Please design the cross plate that carries the drive in the middle of a linear axis. Two stand 40 mm apart, with belt and coupling between them. Heights z count from the underside of the side plates.

- Side plates: inner faces 102 apart. Each has 6.6 holes at z = 17 and 52, and 6.03 reamed holes for 6 x 16 dowels at 27 and 42.
- Ball screw: centred at z = -12.5, in a 22 x 7 bearing that must float endwise.
- Motor, on one plate's outer face: 60 square, pilot 50, four M4 on a 70 circle, axis at z = 38.4. It shifts 1.5 up or down to tension the belt, which pulls up to 170 N. Its screws are turned from beyond the other plate.
- Carriage stop: an M6 stud at z = -37, taking 1300 N.
- An adapter lies at z = 72. Under it, at each side, a 9 mm lead passes, on one side with a 6 mm hose. They are laid in with plugs fitted.

We need 50 a year.

The plate must keep motor and screw parallel, so pilot and bearing seat are milled in one set-up, from 16 mm 6061 plate. The pilot opening is a slot, 50 wide and 53 high, and the four screw slots are 4.8 x 7.8; together they give the 1.5 mm each way. Both plates are cut alike, so a driver reaches the motor's screws through the other plate's slots.

The bearing seat is 22.02, which lets the outer ring slide. It sits in a lug 36 wide that runs down to z = -44, past the M6 hole for the stop. Between seat and pilot 13 mm of metal remain.

Each side edge has two M6 threads, 12.5 deep, and two 5.97 holes that grip the dowels while these slip into the side plates. The upper corners are cut away from z = 58 and 18 mm inwards, open at the top, so leads drop in with their plugs on. The top edge stays 1 mm under the adapter.

The part in CadQuery (millimetres):

```python
"""Backbone bulkhead."""

import math
import cadquery as cq

PX = (1, 0, 0)
PZ = (0, 0, 1)
BOTH = (-1, 1)
LEAD_IN = 0.3
DOWEL_D, DOWEL_L, DOWEL_PRESS, DOWEL_ROOM = 6, 16, 0.03, 1.5  # a dowel is tight in one piece and slips into the other
DOWEL_TIGHT = DOWEL_D - DOWEL_PRESS
BEAM_H = 72
CHEEK_T = 16
TRACK, GUIDE_H = 59, 30  # profile rail and block of size 20
BOLT_Z = (17, 52)
BULKHEAD_T = 16
BULKHEAD_FOOT = 6
BULKHEAD_LUG = 36
BULKHEAD_DOWEL_Z = (27, 42)
NOTCH_Y, NOTCH_Z = 33, 58  # the backbone's leads are laid into its bulkheads' upper corners, plugs and all
CORNER_R = 5  # inside corners that the 3/8 in cutter leaves
SPINDLE_Z = -12.5
FLOAT_D = 22.02
BELT_SPAN = 50.9
BELT_SET, MOTOR_SLOT = 1.5, 4.8  # the motor's pilot and its four screws slide so far each way in slots, to tension the belt
MOTOR_Z = SPINDLE_Z + BELT_SPAN
MOTOR_PILOT = 50
MOTOR_CIRCLE = 70
MOTOR_HOLES = [(a * MOTOR_CIRCLE / math.sqrt(8), b * MOTOR_CIRCLE / math.sqrt(8)) for a in BOTH for b in BOTH]
SADDLE_T = 14
STOP_Z = -GUIDE_H - SADDLE_T / 2


def dowel_hole(d, length=DOWEL_L / 2):
    """A drilled hole with its point, down from the origin."""
    depth = length + DOWEL_ROOM
    profile = [(0, 0), (d / 2, 0), (d / 2, -depth), (0, -depth - 0.3 * d)]
    return cq.Workplane("XZ").polyline(profile).close().revolve(360, (0, 0), (0, 1)).val()


def mirrored(half):
    """The corners of a whole outline, from those of its half at positive u."""
    return half + [(-u, v) for u, v in reversed(half)]


top = BEAM_H - 1
bottom = STOP_Z - 7

half, face = (2 * TRACK - CHEEK_T) / 2, BULKHEAD_T / 2
corners = [
    (BULKHEAD_LUG / 2, bottom),
    (BULKHEAD_LUG / 2, BULKHEAD_FOOT),
    (half, BULKHEAD_FOOT),
    (half, NOTCH_Z),
    (NOTCH_Y, NOTCH_Z),
    (NOTCH_Y, top),
]
front = cq.Workplane("YZ", origin=(face, 0, 0))

plate = cq.Workplane("YZ").polyline(mirrored(corners)).close().extrude(face, both=True)
plate = (
    plate.edges("|X")
    .filter(lambda e: abs(e.Center().y) < BULKHEAD_LUG / 2 + 1 and e.Center().z < BULKHEAD_FOOT + 1)
    .fillet(6)
)
plate = (
    plate.edges("|X")
    .filter(lambda e: abs(e.Center().y) < NOTCH_Y + 1 and abs(e.Center().z - NOTCH_Z) < 1)
    .fillet(CORNER_R)
)

# motor pilot and screws
plate = (
    plate.copyWorkplane(front)
    .pushPoints([(0, MOTOR_Z)])
    .slot2D(MOTOR_PILOT + 2 * BELT_SET, MOTOR_PILOT, 90)
    .cutThruAll()
)
plate = (
    plate.faces(">X")
    .edges(cq.selectors.BoxSelector((face - 1, -26, MOTOR_Z - 27), (face + 1, 26, MOTOR_Z + 27)))
    .chamfer(LEAD_IN)
)
plate = (
    plate.copyWorkplane(front)
    .pushPoints([(y, MOTOR_Z + z) for y, z in MOTOR_HOLES])
    .slot2D(MOTOR_SLOT + 2 * BELT_SET, MOTOR_SLOT, 90)
    .cutThruAll()
)

# spindle bearing
plate = plate.copyWorkplane(front).pushPoints([(0, SPINDLE_Z)]).cskHole(FLOAT_D, FLOAT_D + 2 * LEAD_IN, 90)

# bolts and dowels of the cheeks
dowel = dowel_hole(DOWEL_TIGHT)
for s in BOTH:
    side = cq.Workplane(cq.Plane(origin=(0, s * half, 0), xDir=PZ, normal=(0, s, 0)))
    plate = plate.copyWorkplane(side).pushPoints([(z, 0) for z in BOLT_Z]).cboreHole(5, 6, 12.5, 14.5)
    dowels = side.pushPoints([(z, 0) for z in BULKHEAD_DOWEL_Z]).eachpoint(
        lambda loc: dowel.moved(loc), useLocalCoordinates=True
    )
    plate = plate.cut(dowels)

plate = plate.copyWorkplane(front).pushPoints([(0, STOP_Z)]).hole(6)  # M6

result = plate
```
